When a short circuit magnetises the yoke in one pole of a circuit breaker, a rocking part must swing 14° onto the yoke's pole faces and knock a trip lever. Measured from the pivot line, the two pole faces rise 24 mm, each 1.5 mm wide, with 22.8 mm between them; at their feet are open notches with floors 1.5 mm deep for the pivot, and a rib of the cover stands 24.6 mm above it. A 9.5 N spring of 0.5 mm wire hooks on 4 mm below the pivot and 8.9 mm to one side to hold the part open, and the lever, 7 mm wide, is struck 8.5 mm below the pivot, where it stands level with the pole faces, and lets go after 0.75 mm against up to 7 N; the yearly need is 150,000.

Pivot, magnetic plate and striker can all lie in one plane, so the part is a flat blank of 1.5 mm low-carbon steel, pierced, blanked and zinc plated. 

- **Pivot.** Two ears rock on their lower edges in the notches. The tail between them is 22.4 mm wide, which leaves 0.2 mm a side and keeps the part central. The top edge clears the rib by about 0.6 mm, too little to climb out.
- **Plate.** It is 25.8 mm wide, to cover both pole faces. Slots 2.2 mm high part it from the ears and leave a 14 mm neck. Otherwise more flux would bypass the gap through the touching ears. Some still does, since a strip 9.2 mm high joins the ears below the neck, but a short circuit saturates this bridge and the rest of the flux must cross the gap.
- **Tongue.** It is 8 mm wide and ends 8.5 mm below the pivot. With the plate closed, its far face stands 1.5 mm past the pole faces, twice the lever's 0.75 mm.
- **Two spring holes.** The blank fits either way round.

CAD program (OpenSCAD, mm):

```openscad
// Armature. A neck parts its plate from its ears, so that less flux bypasses the air gap through the pivots; its tongue strikes the trip bar.

$fn = 96;

SHEET = 1.5;
MAGNET_HALF = 11.4;
ARMATURE_H = 24;
ARMATURE_TAIL = 8.5;
PIVOT_EAR_H = 3.2;
NECK_H = 2.2;
NECK_W = 14;
TONGUE_W = 8;
RETURN_SPRING_Z = 8.9;
TAIL_HOOK = -3.5;

eps = 0.01;

function unit(v) = v / norm(v);

// Arc that rounds the square corner p, between its neighbours a and b.
function arc(a, p, b, r) =
    let (u = unit(a - p), v = unit(b - p), steps = $fn / 4)
    [for (i = [0:steps])
        let (t = 90 * i / steps)
        p + r * (u + v - v * cos(t) - u * sin(t))];

// Polygon with round, square corners; a third number is that corner's own radius.
module outline(corners, radius = 0.8) {
    n = len(corners);
    xy = [for (c = corners) [c[0], c[1]]];
    polygon([for (i = [0:n - 1])
        let (r = len(corners[i]) > 2 ? corners[i][2] : radius)
        each arc(xy[(i + n - 1) % n], xy[i], xy[(i + 1) % n], r)]);
}

module holes(points, d) {
    for (p = points)
        translate([p[0], p[1], -eps])
            cylinder(d = d, h = SHEET + 2 * eps);
}

wide = MAGNET_HALF + SHEET;
narrow = MAGNET_HALF - 0.2;
shoulder = TAIL_HOOK - 2.5;
plate = PIVOT_EAR_H + NECK_H;

side = [
    [TONGUE_W / 2, -ARMATURE_TAIL],
    [TONGUE_W / 2, shoulder],
    [narrow, shoulder],
    [narrow, 0, 0.2],
    [wide, 0, 0.2],
    [wide, PIVOT_EAR_H, 0.3],
    [NECK_W / 2, PIVOT_EAR_H],
    [NECK_W / 2, plate],
    [wide, plate],
    [wide, ARMATURE_H]
];
other_side = [for (i = [len(side) - 1:-1:0])
    [for (k = [0:len(side[i]) - 1]) k == 0 ? -side[i][k] : side[i][k]]];

module armature() {
    rotate([0, 90, 0])
        difference() {
            linear_extrude(height = SHEET)
                outline(concat(side, other_side));
            holes([for (s = [-1, 1]) [s * RETURN_SPRING_Z, TAIL_HOOK]], 1.8);
        }
}

armature();
```
